We need the fork that carries a robot's wrist. The datum is the pitch axis; the forearm is below.

The wrist body is 97 mm wide and sweeps a 125.1 mm radius. On each side a bearing pin, 56 mm across, with a 72 mm flange, bolts against a face 59 mm from the middle with six M3 on a 64 mm circle. The pin away from the belt also takes the pitch stop's blow, 80 N m, through two 4 mm dowels on that circle, 120° apart.

The fork stands on a 108 mm turntable at 217 mm below, with a 60 mm centring bore 2 mm deep, M4 threads at ±45.5 mm across the pitch axis and ±15 mm along it, and a 4 mm dowel 46.5 mm out along it, on the side away from the belt.

The pitch motor also lives in the fork, 67.4 mm across and 65 mm long, on a parallel axis 166.5 mm below. A belt outside one cheek joins it to the gear inside that cheek's pin; the motor's front stands 53 mm from the middle, on four M3 on a 61 mm circle, and needs 1 mm of travel each way for tension. Cables come up through the turntable. Two couplers for them are screwed to the cheek away from the belt with an M3 each, 88 mm below the pitch axis, 6.5 and 26.5 mm to one side. A cover 82 mm wide closes the outside of each cheek, on two M4, 55 and 115 mm below the axis. In a hard stop the tool pulls 245 N, 297 mm above the turntable. 60 a year.

Two cheeks, a motor housing and a round foot in one stiff piece: I cast it in A356 with cores and mill the fits.

The cheeks are 100 mm apart, 1.5 mm clear of the wrist body on each side, and 9 mm thick. Both 56 mm pin bores can be cut in one line.

The motor fills the crosspiece. Its room is 70 mm across at the machined seat, so the motor can slide 1 mm and still clear by 0.3. The crosspiece tops out 127 mm from the pitch axis, 1.9 mm outside the body's sweep, with 4 mm of wall over the motor. A 6 mm floor holds the motor, with four short slots for its screws and a 30 mm hole for the shaft. The other side is open, so the motor goes in from there.

A 40 mm way brings the cables up from below. The hard stop puts 73 N m on the foot, about 400 N on its most loaded M4. The pitch stop's 80 N m puts 1440 N on each of the pin's two dowels, which stand 55.4 mm apart. They sit 5 mm deep in the cheek and press on it with 72 MPa; the casting yields at about 165.

The part in build123d (millimetres):

```python
"""Wrist fork."""

import math
from types import SimpleNamespace
from typing import NamedTuple
from build123d import *

FOREARM = 500
PITCH = {3: 0.5, 4: 0.7, 5: 0.8, 6: 1, 8: 1.25, 16: 2}
CLEAR = {3: 3.4, 4: 4.5, 5: 5.5, 6: 6.6, 8: 9, 16: 17.5}
SLIP = 0.04  # play of a pilot, off the shaft
SNUG = 0.02  # play of a dowel across its slot
DOWEL_TRAVEL = 1  # a dowel's slot is so much longer than wide
STOCK = 2  # on cast faces that are machined
DRAFT = 1
LEAN = math.tan(math.radians(DRAFT))
X, Y, Z = Vector(1, 0, 0), Vector(0, 1, 0), Vector(0, 0, 1)
UP = (Align.CENTER, Align.CENTER, Align.MIN)
NOSE = 3  # the output collar stands so far out of its drive
RECESS = 2  # and sits so deep in the next link
SPLINE_GAP = 1.2  # for the O-ring round the circular spline
LAND = 1.5  # spigot of the motor plate
LAND_RELIEF = 0.3  # the can bears only on the face that its screws pass; the face on the spigot's other side stands so far off
CLAMP_GAP = 0.3  # the split outer ring stands so far out of its housing, so that the clamp presses it alone
CAM_GAP, CAM_RECESS = 0.3, 1.5  # the wave generator's back lies so far inside the spline, and the shaft's shoulder inside that
CIRCLIP = {16: (1, 15.2, 1.2, 2.2, 3.7, 3.4, 1.7, 3.3), 22: (1.2, 21, 1.5, 2.8, 4.2, 4, 2, 3.6),
           28: (1.5, 26.6, 2.1, 3.2, 4.7, 4, 2, 4.2)}  # DIN 471: thickness, groove, shaft beyond it, back, height and width of the lugs, their holes and gap
CLIP_PLAY = 0.1
CAP_FLANGE = 5
PILOT_RIM = (3, 1)  # rims on can and cap that centre the brake: wider than it, and high
CLIP_REACH = 6.5


def drive_size(**given):
    """One size of drive. Its z runs from the output face back to the resolvers. gear_nm: average and repeated peak;
    dowel: d, length, depth in the collar; mount_dowel: d, length; key: width, length; roll_grip: floor of the link that it turns as a roll drive."""
    s = SimpleNamespace(**given)
    s.z_clamp = NOSE + s.clamp_m + 0.2
    s.z_bearing = s.z_front + 1
    s.z_recess = s.z_bearing + CLAMP_GAP
    s.z_mount = s.z_front + s.mount_t
    s.z_hub = s.z_bearing + s.roller[2]
    s.z_cup = s.z_hub + s.hub_t
    s.z_spline = s.z_cup + s.cup_l
    s.z_cam = s.z_spline - s.cam_hub[1]
    s.z_groove = s.z_cam - CIRCLIP[s.cam_bore][0] - CLIP_PLAY
    s.z_nose = s.z_groove - CIRCLIP[s.cam_bore][2]
    s.z_plate = s.z_spline + s.spline_w
    s.z_shoulder = s.z_plate - CAM_GAP - CAM_RECESS
    s.z_key = (s.z_cam + s.z_shoulder) / 2
    s.z_lip = s.z_spline + (s.spline_w + SPLINE_GAP) / 2
    s.z_land = s.z_plate + s.plate_t
    s.screwed_inside = s.can_pcd < s.land_d
    s.z_rebate = s.z_land - LAND - LAND_RELIEF * s.screwed_inside
    s.z_can_step = s.z_land + LAND_RELIEF * (not s.screwed_inside)
    s.z_ball = s.z_plate + s.shaft_seal[1] + 2
    s.z_stack = s.z_ball + s.ball[2] + 3.5
    s.z_floor = s.z_stack + s.stack + s.winding + 1
    s.z_brake = s.z_floor + s.ball[2] + 2
    s.z_cap = s.z_brake + s.brake_l
    s.z_resolver = s.z_cap + 0.5
    s.z_end = s.z_resolver + 2 * s.resolver_w + 1.5
    s.slim_d = s.body_d - 0.6
    s.rim_d = s.brake_d + PILOT_RIM[0]
    s.z_flange = s.z_cap + CAP_FLANGE
    return s


SMALL = drive_size(
    name="Small", gear=14, ratio=80, gear_nm=(14, 30), motor_nm=0.25, brake_nm=0.3, rated=14, peak=14.5, speed=360,
    body_d=68, mount_d=82, mount_pcd=75, mount_m=3, mount_n=6, mount_t=4, mount_screw=12, mount_dowel=(4, 8), z_front=8,
    roller=(30, 55, 10), collar_d=38, joint_seal=(48, 4), clamp_pcd=61, clamp_m=3, clamp_n=6, clamp_screw=8,
    out_pcd=28, out_m=4, out_n=4, out_depth=6.2, roll_grip=5, dowel=(3, 6, 4), hub_t=2.5, washer_t=2,
    spline_d=50, spline_w=6, spline_pcd=44, spline_m=3, spline_n=6, spline_screw=16, teeth_d=35.6, cup_l=18.5,
    boss_d=24, boss_t=2.4, boss_bore=13, boss_pcd=18.5, boss_m=3, boss_n=8, boss_screw=12, cam_bore=16, cam_hub=(22, 4), key=(2, 6),
    plate_t=6, land_d=54, can_pcd=61, can_angle=22.5, can_m=3, can_wall=2, shaft_seal=(23, 3), ball=(17, 26, 5), ball_name="BEARING 6803",
    stator_d=50, stack=8, winding=4, gap_d=35, rotor_bore=26, shaft_bore=12, flats=14.5,
    brake_d=48, brake_l=13, brake_pcd=42, brake_m=3, brake_screw=25, resolver_d=31, resolver_w=7, resolver_bore=14, tube=(11, 0.5), v_ring=(3, 4.5),
    grams=dict(spline=45, cup=18, cam=22, stack=40, windings=43, rotor=32, brake=100, resolver=20))
FORE_SEAM = 272
BELT_SPAN = 166.5  # 405 mm belt on two pulleys of 24 teeth
WRIST = SimpleNamespace(r=41, drop=BELT_SPAN, inner=50, rim=59, outer=59, cover_top=80, cover_r=34, cover_edge=3,
                        cover_screws=((0, -55), (0, -115)), cover_seat=74.6, cover_screw=20, cover_bands=((-55, 22), (-115, 22)), cover_notch=0)
CROSS_TOP, CROSS_EDGE = -127, 36
TABLE_D, TABLE_T, TABLE_Z = 108, 10, FORE_SEAM + 1 - FOREARM
TABLE_PILOT, TABLE_SCREWS = 60, (45.5, 15)
TABLE_DOWEL, TABLE_DOWEL_Y = (4, 8), 46.5
FORK_FOOT_Z, FORK_FOOT_T, FORK_NECK = TABLE_Z + TABLE_T, 5, (78, -197)
MOTOR_ROOM, MOTOR_SEAT, MOTOR_HOLE, FORK_WAY = 71, 53, 30, 40
MOTOR_SLIDE, MOTOR_ANGLE = 1, 45  # each way, to set the belt's tension; its screws stand clear of the belt
PIN_D = 56
PIN_PCD = 64
PIN_T = 3
PIN_DOWEL, PIN_DOWEL_ANGLES = (4, 8), (0, 120)  # the idle pin goes on one way only
MOTOR_Y = MOTOR_SEAT + SMALL.z_lip
COUPLER_X, COUPLER_Y = (13, 20), 88  # the cables' couplers on the idle cheek, the one without the belt: to the side, and down from the pitch axis


def pitch_seat(y, z=0):
    return Pos(0, -y, z) * Rot(-90, 0, 0)


SEAT_6_MOTOR = pitch_seat(MOTOR_Y, -BELT_SPAN)
DRIVE_SIDE, IDLE_SIDE = Rot(90, 0, 0), Rot(-90, 0, 0)  # z runs outward through that cheek


def half_section(points, plane=Plane.XZ):
    """The sketch to revolve, from corners (diameter, z) or (diameter, z, radius)."""
    with BuildSketch(plane) as sketch:
        with BuildLine():
            Polyline([(p[0] / 2, p[1]) for p in points], close=True)
        make_face()
        for d, z, radius in (p for p in points if len(p) > 2):
            fillet(sketch.vertices().sort_by_distance((d / 2, z, 0))[0], radius)
    return sketch.sketch


def across(y):
    """The plane at y whose sketch axes are x and z; it faces -y."""
    return Plane.XZ.offset(-y)


def oval(radius, drop, y):
    """The outline of a cheek or cover: round about the axis, and again drop below it."""
    with BuildSketch(across(y)) as sketch:
        with Locations((0, -drop / 2)):
            SlotCenterToCenter(drop, 2 * radius, rotation=90)
    return sketch.sketch


def bolt_circle(pcd, count, z, start=0):
    return [Vector(pcd / 2, 0, z).rotate(Axis.Z, start + 360 * k / count) for k in range(count)]


def grid(width, height, z=0):
    return [Vector(i * width / 2, j * height / 2, z) for i, j in ((1, 1), (-1, 1), (-1, -1), (1, -1))]


class Holes(NamedTuple):
    """Like holes. kind: drill, flat, tap, tap through, ream, sink or slot. up points out of their mouths, and a slot runs along."""
    kind: str
    d: float
    depth: float
    spots: list
    up: Vector = Z
    along: Vector = X

    def on(self, seat):
        up, along = ((seat * Pos(way)).position - seat.position for way in (self.up, self.along))
        return self._replace(spots=[(seat * Pos(p)).position for p in self.spots], up=up, along=along)

    @property
    def core(self):
        """Diameter and depth of the drill that goes before a tap, a reamer or a slot's cutter."""
        if self.kind in ("ream", "slot"):
            return round(self.d - 0.2, 1), self.depth + 0.8 * (self.kind == "ream")
        return self.d - PITCH[self.d], self.depth + 2 * PITCH[self.d]


def dowel_slot(hole):
    """It points at the pilot or the dowel that centres the piece, so that its own dowel sets only the angle."""
    with BuildSketch(Plane(hole.spots[0], x_dir=hole.along, z_dir=hole.up)) as slot:
        SlotCenterToCenter(DOWEL_TRAVEL, hole.d + SNUG)
    return slot.sketch


def drill(*sets):
    """Cuts sets of holes into the piece that is being built."""
    for holes in sets:
        d, depth = holes.d, holes.depth
        if holes.kind == "slot":
            extrude(dowel_slot(holes), amount=depth, dir=-holes.up, mode=Mode.SUBTRACT)
            continue
        if holes.kind in ("tap", "ream"):
            core, deep = holes.core
            side = [(d, 0), (d, -depth), (core, -depth), (core, -deep), (0, -deep - 0.182 * core)]
        elif holes.kind == "sink":
            side = [(d + 2, 1), (0, -d / 2)]
        else:
            side = [(d, 0), (d, -depth), (0, -depth)]
        cutter = Solid.revolve(half_section([(0, side[0][1]), *side]).face(), 360, Axis.Z)
        with Locations(*[Plane(spot, z_dir=holes.up) for spot in holes.spots]):
            add(cutter, mode=Mode.SUBTRACT)


def rod(d, start, end, way=Z, at=Vector(), mode=Mode.ADD):
    """Adds or cuts a round from start to end along a direction."""
    with Locations(Plane(at + way * min(start, end), z_dir=way)):
        Cylinder(d / 2, abs(end - start), align=UP, mode=mode)


def bore(d, start, end, way=Z, at=Vector()):
    rod(d, start, end, way, at, Mode.SUBTRACT)


def lead_in(d, mouth, up=Z, at=Vector(), edge=0.5):
    """Chamfers the mouth of a bore."""
    with Locations(Plane(at + up * (mouth - edge), z_dir=up)):
        Cone(d / 2, d / 2 + edge, edge, align=UP, mode=Mode.SUBTRACT)


def blend(radius, where):
    """Rounds the edges of the casting that is being built whose middles lie there."""
    fillet([edge for edge in edges() if where(edge @ 0.5)], radius)


def cover_holes(j, side):
    return Holes("tap", 4, min(j.outer - j.inner - 3.5, 9), [Vector(x, side * j.outer, z) for x, z in j.cover_screws], Y * side)


TABLE_SPOTS = grid(2 * TABLE_SCREWS[0], 2 * TABLE_SCREWS[1], FORK_FOOT_Z)
TABLE_DOWEL_SPOT = Vector(0, TABLE_DOWEL_Y, FORK_FOOT_Z)
MOTOR_AT = Vector(0, 0, -BELT_SPAN)


def wrist_fork_outside():
    j, shelf, side = WRIST, FORK_FOOT_Z + FORK_FOOT_T, WRIST.rim + STOCK + 1
    with BuildPart() as fork:
        with BuildSketch(Plane.XY.offset(TABLE_Z)):  # both cheeks, with draft between them
            Rectangle(110, 2 * side)
            wide = j.inner + 60 * LEAN
            Polygon((0, -j.inner), (60, -wide), (60, wide), (0, j.inner), (-60, wide), (-60, -wide), align=None, mode=Mode.SUBTRACT)
        extrude(amount=j.r + 1 - TABLE_Z)
        with BuildSketch(across(0)) as cross:
            Polygon((-j.r, TABLE_Z), (j.r, TABLE_Z), (j.r, CROSS_TOP - j.r * LEAN), (0, CROSS_TOP), (-j.r, CROSS_TOP - j.r * LEAN), align=None)
            fillet([v for v in cross.vertices() if v.Y > TABLE_Z + 1 and abs(v.X) > 1], CROSS_EDGE)
        extrude(amount=j.inner + 2, both=True)
        blend(5, lambda p: abs(abs(p.Y) - j.inner) < 1 and abs(p.X) < j.r + 0.1 and TABLE_Z + 1 < p.Z < CROSS_TOP + 0.1)
        extrude(oval(j.r, j.drop, 0), amount=side + 1, both=True, mode=Mode.INTERSECT)
        revolve(half_section([(0, FORK_FOOT_Z - 2 * STOCK - 1), (TABLE_D - 1, FORK_FOOT_Z - 2 * STOCK - 1), (TABLE_D - 1, shelf, 3), FORK_NECK, (FORK_NECK[0], -j.drop), (0, -j.drop)]), Axis.Z)
        fillet([edge for edge in fork.edges().filter_by(GeomType.BSPLINE) if edge.center().Z < -j.drop], 5)
    return fork.part


def wrist_fork_room():
    """The core of the motor's room, with its prints."""
    with BuildPart() as room:
        rod(MOTOR_ROOM, STOCK - MOTOR_SEAT, WRIST.rim + 35, Y, MOTOR_AT)
        fillet(room.faces().sort_by(Axis.Y)[0].edges(), 2.5)
        rod(MOTOR_HOLE, -WRIST.rim - 25, 0, Y, MOTOR_AT)
        rod(FORK_WAY, FORK_FOOT_Z - 25, -BELT_SPAN)
    return room.part


def pin_spots(z):
    return bolt_circle(PIN_PCD, 6, z, 30)


def pin_dowel_spots(z):
    return [p for angle in PIN_DOWEL_ANGLES for p in bolt_circle(PIN_PCD, 1, z, angle)]


COUPLER_CLIPS = [Pos(x, COUPLER_Y, WRIST.rim) * Rot(0, 0, turn) * Pos(-CLIP_REACH, 0, 0) for x, turn in zip(COUPLER_X, (0, 180))]
MOTOR_SPOTS = bolt_circle(SMALL.can_pcd, 4, MOTOR_Y - WRIST.rim, MOTOR_ANGLE)
MOTOR_SLOTS = Holes("drill", CLEAR[3], WRIST.rim - MOTOR_SEAT, MOTOR_SPOTS, -Z).on(SEAT_6_MOTOR)
WRIST_FORK_HOLES = [Holes("drill", CLEAR[4], FORK_FOOT_T + 0.5, TABLE_SPOTS, -Z), Holes("ream", TABLE_DOWEL[0], TABLE_DOWEL[1] / 2 + 0.2, [TABLE_DOWEL_SPOT], -Z), MOTOR_SLOTS,
                    cover_holes(WRIST, -1), cover_holes(WRIST, 1), *[Holes("tap through", 3, WRIST.rim - WRIST.inner, pin_spots(WRIST.rim)).on(side) for side in (DRIVE_SIDE, IDLE_SIDE)],
                    Holes("ream", PIN_DOWEL[0], PIN_DOWEL[1] - PIN_T + 0.2, pin_dowel_spots(WRIST.rim)).on(IDLE_SIDE), Holes("tap", 3, 6, [c.position for c in COUPLER_CLIPS]).on(IDLE_SIDE)]
FACET = (60, 22)

j = WRIST
with BuildPart() as fork:
    add(wrist_fork_outside())
    add(wrist_fork_room(), mode=Mode.SUBTRACT)
    pilot, low = TABLE_PILOT - SLIP, FORK_FOOT_Z - RECESS + 0.2
    revolve(half_section([(0, low), (pilot - 1, low), (pilot, low + 0.5), (pilot, FORK_FOOT_Z), (150, FORK_FOOT_Z), (150, low - 10), (0, low - 10)]), Axis.Z, mode=Mode.SUBTRACT)
    for side in (-1, 1):
        split(bisect_by=Plane(Y * side * j.rim, z_dir=Y * side), keep=Keep.BOTTOM)
        lead_in(PIN_D, j.rim, Y * side)
        with Locations((side * (j.r + 10), 0, FORK_FOOT_Z + FORK_FOOT_T)):  # facets for the screws' heads
            Box(20, 1.5 * FACET[0], FACET[1], align=UP, mode=Mode.SUBTRACT)
    bore(PIN_D, -j.rim, j.rim, Y)
    bore(MOTOR_ROOM - 1, -MOTOR_SEAT, 0, Y, MOTOR_AT)
    with BuildSketch(across(-MOTOR_SEAT)):  # the motor slides in these to tension the belt
        with Locations(*[(p.X, p.Z) for p in MOTOR_SLOTS.spots]):
            SlotCenterToCenter(2 * MOTOR_SLIDE, CLEAR[3], rotation=90)
    extrude(amount=MOTOR_SLOTS.depth, mode=Mode.SUBTRACT)
    drill(*WRIST_FORK_HOLES)

result = fork.part
```
